Background: the removable bowl of a hand-pumped boat toilet, held down by the shell above it. Datum: deck level, centre plane; x right, y aft, z up, mm.
- Drain socket, axis (0, −15): 76.4 bore with a step at z 60 to stand on; a 4 mm O-ring lies in an 82.5 recess, z 68.7 to 73. Below the step it is 69 wide.
- Shell above: underside z 234.5 with a 6 mm foam seal; a centring rib leaves an oval y −196 to 152, x ±150.
- A skirt on the shell hangs to z 201.5 round an oval opening, y −168 to 108, x ±122.
- Rinse water, 0.3 l/s, comes up a 19 mm bore hose at (0, 134), which is clamped on. It must wet the bowl all round and then drain.
- Solids and paper must slide out.
- Loads: seal pressure and contents only. Urine, salt water, cleaners. 10,000 a year.

Little load but harsh contents point to polypropylene, injection moulded with 3.5 mm walls. A smooth funnel narrows from the oval opening to 76 mm, and a short cone leads on into a 69 mm outlet, as wide as the drain below it. Without the cone, a flat ledge 3.3 mm wide would stay round the outlet at z 76.1, where paper and solids can lodge. The cone falls 2 mm toward the outlet, about 30°; some 2.3 mm of wall stays under it. The outlet's 76 mm spigot squeezes the 4 mm O-ring into about 3.25 mm and has a lead-in, so that it doesn't cut the ring.

The rim ends at z 230.5, which leaves 4 mm for the 6 mm foam. It is widest 7 mm lower, so the mould's parting line stays off the sealing edge.

Inside the rim a channel carries the rinse water. Its inner edge is near z 200, 1.5 mm below the skirt, so water must run round before it spills through the slot. The floor falls 2 mm inward and drains. A hood over the inlet is open on one side only, which turns the rising jet along the rim. The hose tail below is 19 mm across with a 20.5 mm barb, and the clip sits behind it.

The part in CadQuery (millimetres):

```python
"""Bowl."""

from math import radians, tan
import cadquery as cq

WALL = 3.5
RIM = (-194, 150, 148)
LEDGE_Z = 200
LEDGE_FALL = 2
RIM_Z = 230.5
RIM_WIDEST_Z = RIM_Z - 7  # the bowl's parting line and gate lie here, below the rim seal
BOWL_TOP = (-172, 112, 126)
BOWL_ROWS = [(73.3, (-56, 26, 41)), (88, (-95, 39, 60)), (105, (-131, 54, 84)), (130, (-157, 75, 107)),
             (160, (-168, 95, 120)), (LEDGE_Z - 1, BOWL_TOP)]
OUTLET_Y, OUTLET_D, OUTLET_Z, SUMP_Z = -15, 76, 60, 73
INLET_Y = 134
INLET_Z = 172
JET_X = -4.5
JET_Z = 214
TAIL_D = 19
TAIL_BORE = 13.5
BARB_D = 20.5
BARB_L = 6
CREST_L = BARB_L - 0.2  # a barb's cone and crest, on which the hose seals, are moulded without a seam


def turned(*points):
    """What a half section (radius, height) sweeps about the Z axis."""
    return cq.Workplane("XZ").polyline(points).close().revolve(360, (0, 0, 0), (0, 1, 0))


def peg(d0, d1, start, end):
    """A round bar along the Z axis, d0 across at its start and d1 at its end."""
    return turned((0, start), (d0 / 2, start), (d1 / 2, end), (0, end))


def oval(size, z, grow=0.0):
    front, rear, half = size
    return (
        cq.Workplane("XY", origin=(0, (front + rear) / 2, z))
        .ellipse((rear - front) / 2 + grow, half + grow, rotation_angle=90)
        .val()
    )


def hose_tail(length):
    """A tail for 3/4 in hose, its end at the origin: the clips sit behind the barb at its end."""
    r = TAIL_D / 2
    return turned((0, 0), (r - 0.4, 0), (BARB_D / 2, BARB_L - 1), (BARB_D / 2, CREST_L), (r, BARB_L), (r, length), (0, length))


def bowl_form(inset=0.0):
    """The bowl's funnel, solid."""
    rows = [oval(size, z + 0.8 * inset, -0.85 * inset) for z, size in BOWL_ROWS]
    return cq.Workplane(obj=cq.Solid.makeLoft(rows))


def rim_channel(inset=0.0):
    """The bowl's rim, solid. Its floor falls toward the funnel, so that it drains."""
    z = LEDGE_Z - WALL + inset
    rows = [oval(BOWL_TOP, z - 0.3, -4 - inset), oval(RIM, z + LEDGE_FALL, -0.6 - inset),
            oval(RIM, RIM_WIDEST_Z, -0.9 * inset), oval(RIM, RIM_Z, -0.15 - 0.8 * inset)]
    return cq.Workplane(obj=cq.Solid.makeLoft(rows, True))


def jet_hood(wall=0.0):
    """The hood over the inlet, solid. Its flat side is open, and sends the flush water along the rim so that it swirls."""
    back, top = TAIL_BORE / 2 + 1 + wall, JET_Z + wall
    r = 10 + wall
    return (
        cq.Workplane("XZ")
        .moveTo(JET_X, LEDGE_Z - 2)
        .lineTo(back, LEDGE_Z - 2)
        .lineTo(back, top - r)
        .tangentArcPoint((back - r, top), relative=False)
        .lineTo(JET_X + (top - LEDGE_Z + 2) * tan(radians(3)), top)
        .close()
        .extrude(TAIL_D, both=True)
        .intersect(peg(TAIL_BORE + 2 * wall, TAIL_BORE + 2 * wall - 0.5, LEDGE_Z - 2, top))
        .translate((0, INLET_Y, 0))
    )


r = OUTLET_D / 2
cone_z = BOWL_ROWS[0][0] + 0.8 * WALL  # the funnel's lower end, inside

# the outlet, with a cone that takes in the funnel's whole end so that no ledge is left, and the inlet up into its hood
outlet_bore = turned(
    (0, OUTLET_Z), (r - WALL, OUTLET_Z), (r - WALL + 0.2, cone_z - 2), (r + 0.2, cone_z), (r + 0.2, SUMP_Z + 6), (0, SUMP_Z + 6)
).translate((0, OUTLET_Y, 0))
inlet_bore = peg(TAIL_BORE + 0.7, TAIL_BORE, INLET_Z, LEDGE_Z - 2).translate((0, INLET_Y, 0)).union(jet_hood())

# the spigot has a lead-in for the O-ring
spigot = turned(
    (0, OUTLET_Z), (r - 0.9, OUTLET_Z), (r - 0.1, OUTLET_Z + 2), (r + 0.05, SUMP_Z + 2), (0, SUMP_Z + 2)
).translate((0, OUTLET_Y, 0))

result = (
    bowl_form()
    .union(rim_channel())
    .union(spigot)
    .cut(rim_channel(WALL))
    .union(hose_tail(LEDGE_Z - INLET_Z).translate((0, INLET_Y, INLET_Z)))
    .union(jet_hood(2.5))
    .cut(bowl_form(WALL))
    .cut(outlet_bore)
    .cut(inlet_bore)
)
```
